An operator steers a hanging load by a rubber grip that floats on a 16 mm steel rod and pulls on a delicate force sensor. Just below the grip, this part keeps the hand from sliding down onto the tool, and stops the grip after 0.5 mm of downward travel so that the sensor isn't overloaded. The grip's lower end is 38 mm across with a 28 mm metal core, and a fixed collar 42 mm across begins 8 mm below it. Allow for someone leaning on the grip with 300 N. The gap must be adjustable at assembly, on 200 machines a year.

Only 8 mm of rod is free, and 0.5 mm of it is the grip's travel. A 7 mm thick disc uses the rest and leaves 0.5 mm above the collar.

The disc is 52 mm across. That gives the hand a ledge 7 mm wide round the grip's end, and covers the 42 mm collar by 5 mm all round. The grip's metal core lands on its flat face, so the stop is firm. All edges have 0.8 mm chamfers, since fingers rest there.

I turn it from aluminium, which is light on a hand-guided part, and anodise it. The 16.05 mm bore slides on the rod, and one M4 thread from the rim takes a set screw, so the gap can be set with a feeler gauge. Whether that screw alone holds 300 N is to be tested. If it slips, the disc drops only 0.5 mm before the collar carries it.

CAD program (CadQuery, mm):

```python
"""Hand guard. Also the grip's lower overload stop.
Z points up along the rod; the grip's lower end is at z = -127."""

import cadquery as cq

GRIP_L = 125
GRIP_TOP = -2
GUARD_D = 52
GUARD_T = 7
GRIP_PLAY = 0.5                                                 # to the overload stops of the grip's cell, set with a feeler
TERMINAL_D = 16

GRIP_END = GRIP_TOP - GRIP_L

hand_guard = (
    cq.Workplane("XY", origin=(0, 0, GRIP_END - GRIP_PLAY - GUARD_T))
    .circle(GUARD_D / 2)
    .circle((TERMINAL_D + 0.05) / 2)
    .extrude(GUARD_T)
    .faces("|Z")
    .edges()
    .chamfer(0.8)
)

# M4, tapped through the wall into the bore
guard_hole = (
    cq.Workplane("XZ", origin=(0, GUARD_D / 2, GRIP_END - GRIP_PLAY - GUARD_T / 2))
    .circle(4 / 2)
    .extrude(20)
)

result = hand_guard.cut(guard_hole)
```
